Inside a rotating spindle, oil for closing a gripping cylinder must travel from a rotary union to the cylinder's rod. This part is the long middle of that line. A plug piece is welded to each end; the plugs fit sockets of 30 mm bore, take the same bore as this part, and stand 2,725 mm apart. The line runs along the middle of a larger passage, 54 mm in bore at its narrowest, and the space between them carries the return oil. Working pressure is 16 MPa and the relief setting 20 MPa, either inside or outside the line, depending on the direction. Closing takes up to 306 l/min. It turns at 10 r/min with the spindle. Six a year are needed.

The question is how to divide 30 mm between wall and passage. A tube of 30 × 22 mm, with a 4 mm wall, matches the plugs outside and leaves enough metal for a sound butt weld.

At 20 MPa inside, the hoop stress at the bore is 20 × (15² + 11²) / (15² − 11²) = 67 MPa. With the pressure outside it is 87 MPa in compression. S355 carries both easily.

The price is oil speed: 306 l/min through 380 mm² is 13.4 m/s. Over this length that costs roughly 0.4 MPa, which a 16 MPa supply can spare. Around the pipe, 1,580 mm² remains for the return.

The tube is sawn to 2,725 mm and needs no turning. All fitted surfaces are on the short plugs.

The part in build123d (millimetres):

```python
"""Feed pipe."""

from build123d import *

GEAR_T = 100
GEAR_Y = 3030
FLOOR_Y = 1110
CLAMP_PISTON_Y = 240
CLAMP_PISTON_L = 130
CLAMP_ROD_L = FLOOR_Y - CLAMP_PISTON_Y - CLAMP_PISTON_L
CLAMP_NOSE = 60
FEED_PIPE = (30, 22)
FEED_SOCKET = 30
FEED_END_L = 70
BASE = (Align.CENTER, Align.CENTER, Align.MIN)


def through(d, *places):
    """Holes right through the part that is being built."""
    with Locations(*places):
        Hole(d / 2)


def tube(bore, od, length):
    with BuildPart() as part:
        Cylinder(od / 2, length, align=BASE)
        through(bore, (0, 0))
    return part.part


FEED_END_Y = GEAR_Y + GEAR_T + FEED_SOCKET
FEED_PIPE_END = CLAMP_ROD_L + CLAMP_NOSE - 15  # the floor of its socket in the rod
FEED_PIPE_L = FEED_END_Y + FEED_SOCKET - FLOOR_Y + FEED_PIPE_END

result = tube(*FEED_PIPE[::-1], FEED_PIPE_L - 2 * FEED_END_L)
```
